The cover closes the encoder space at the back of a servo motor and comes off for service. All heights are from the housing's rear face, positions from the shaft axis with y up.

- The housing has a 73 mm bore, 4.5 mm deep, widened to 77.6 mm for the first 1.15 mm to take an O-ring of 1.5 mm cord.
- Four 2.9 mm tapping screws at (±27.5, 35) and (±35.5, -23).
- The encoder, 50 mm across, stands 2.2 mm out of the face; its leads arch 5.2 mm high at 23 mm radius and reach out to 27 mm.
- The motor's three power leads loop beside the encoder, 26 to 32 mm from the axis, and come up to 4.0 mm below the face.
- The face's outline: a circle of 40.7 mm radius, flats 41.6 mm out at both sides and below, and a block 63.4 mm wide on top that ends 44.7 mm up. The cover must not overhang it.
- Dust protection IP50, air to 40 °C.
- 10,000 a year, at low cost.

A casting would need its sealing diameter turned. Pressed DC01 sheet, 1.21 mm thick, gets every feature from the press, which suits the cost aim.

The middle is drawn out into a dome 6.3 mm high inside, so the leads keep about 1.1 mm of air above them, but only about 0.3 mm at the dome's sloping side. Around it, a bead is drawn 3.8 mm the other way. Its outer flank tapers from 72.8 to 72 mm, so it finds the 73 mm bore easily. Where the bore begins, below the rebate, the flank is down to about 72.5 mm, so the bead centres the cover only to within 0.25 mm. The O-ring is stretched round this flank, and the flat rim presses it into the 1.15 mm rebate, squeezing the 1.5 mm cord by 23%. The bead ends 0.7 mm above the bottom of the seat, so the rim always lands first. It clears the power leads by only about 0.2 mm, so it must not be drawn deeper.

The trimmed edge follows the housing's outline, 0.4 mm inside it round the barrel and on the flats, so that nothing overhangs. The screw holes are 3.2 mm and leave the 2.9 mm screws 0.15 mm all round, less than the bead has in its bore, so the screws settle the cover's place. A shift of 0.15 mm makes nothing overhang, but it halves the 0.3 mm that the encoder's leads have at the dome's side.

The part in CadQuery (millimetres):

```python
"""Rear cover."""

import cadquery as cq

FRAME = 89.4
REAR_SIDE, REAR_LEDGE, REAR_RIB = (43.8, 41.6), (18.3, 17), (27.8, 26.4)  # the rear housing's outline near its front end, and at the cover
REAR_BARREL_R, BLOCK_HALF = (41.3, 40.7), (32.4, 31.7)
COVER_SCREWS = [(-27.5, 35), (27.5, 35), (35.5, -23), (-35.5, -23)]
COVER_HOLE = 3.2
COVER_T, COVER_TOP, COVER_INSET = 1.21, 41.7, 0.4
DOME_H, DOME_R, DOME_EDGE_R = 6.3, 25.5, 5
BEAD_DEPTH, BEAD_R, BEAD_BEND = 3.8, (36.4, 36, 30), 1.4  # the drawn pilot


def pad(x0, x1, y0, y1):
    """A rectangular block, tall enough to span the cover."""
    return cq.Workplane("XY").box(x1 - x0, y1 - y0, 4 * DOME_H).translate(((x0 + x1) / 2, (y0 + y1) / 2, 0))


def cover_section(reach):
    """The cover's sheet from its middle out to reach: dome, pilot bead and flat rim. +Z points to the rear."""
    inside = [(0, DOME_H), (DOME_R, DOME_H), (BEAD_R[2], -BEAD_DEPTH), (BEAD_R[1], -BEAD_DEPTH), (BEAD_R[0], 0), (reach, 0)]
    inside = [cq.Vector(*point) for point in inside]

    # the outer skin's corners lie where the sheet's offset lines meet
    along = [(b - a).normalized() for a, b in zip(inside, inside[1:])]
    normals = [cq.Vector(-d.y, d.x) for d in along]
    normals = [normals[0], *normals, normals[-1]]
    outside = [
        point + (n0 + n1) * (COVER_T / (1 + n0.dot(n1)))
        for point, n0, n1 in zip(inside, normals, normals[1:])
    ]

    inner_radii = [DOME_EDGE_R, BEAD_BEND + COVER_T, BEAD_BEND + COVER_T, BEAD_BEND]
    outer_radii = [DOME_EDGE_R + COVER_T, BEAD_BEND, BEAD_BEND, BEAD_BEND + COVER_T]
    section = cq.Sketch().polygon([*inside, *reversed(outside), inside[0]])
    for corner, radius in zip(inside[1:-1] + outside[1:-1], inner_radii + outer_radii):
        nearest = cq.selectors.NearestToPointSelector(corner.toTuple())
        section = section.reset().vertices(nearest).fillet(radius)
    return section.reset()


def cover_outline():
    side, ledge, rib = REAR_SIDE[1] - COVER_INSET, REAR_LEDGE[1] - COVER_INSET, REAR_RIB[1] - COVER_INSET / 2
    return (
        cq.Workplane("XY")
        .circle(REAR_BARREL_R[1] - COVER_INSET)
        .extrude(2 * DOME_H, both=True)
        .union(pad(-side, side, -rib, ledge))
        .union(pad(-ledge, ledge, -side, 0))
        .union(pad(COVER_INSET - BLOCK_HALF[1], BLOCK_HALF[1] - COVER_INSET, 0, COVER_TOP))
        .edges("|Z")
        .fillet(COVER_T)
    )


screw_holes = (
    cq.Workplane("XY")
    .pushPoints(COVER_SCREWS)
    .circle(COVER_HOLE / 2)
    .extrude(2 * DOME_H, both=True)
)

cover = (
    cq.Workplane("XZ")
    .placeSketch(cover_section(FRAME))
    .revolve(360, (0, 0, 0), (0, 1, 0))
    .intersect(cover_outline())
    .cut(screw_holes)
)

result = cover
```
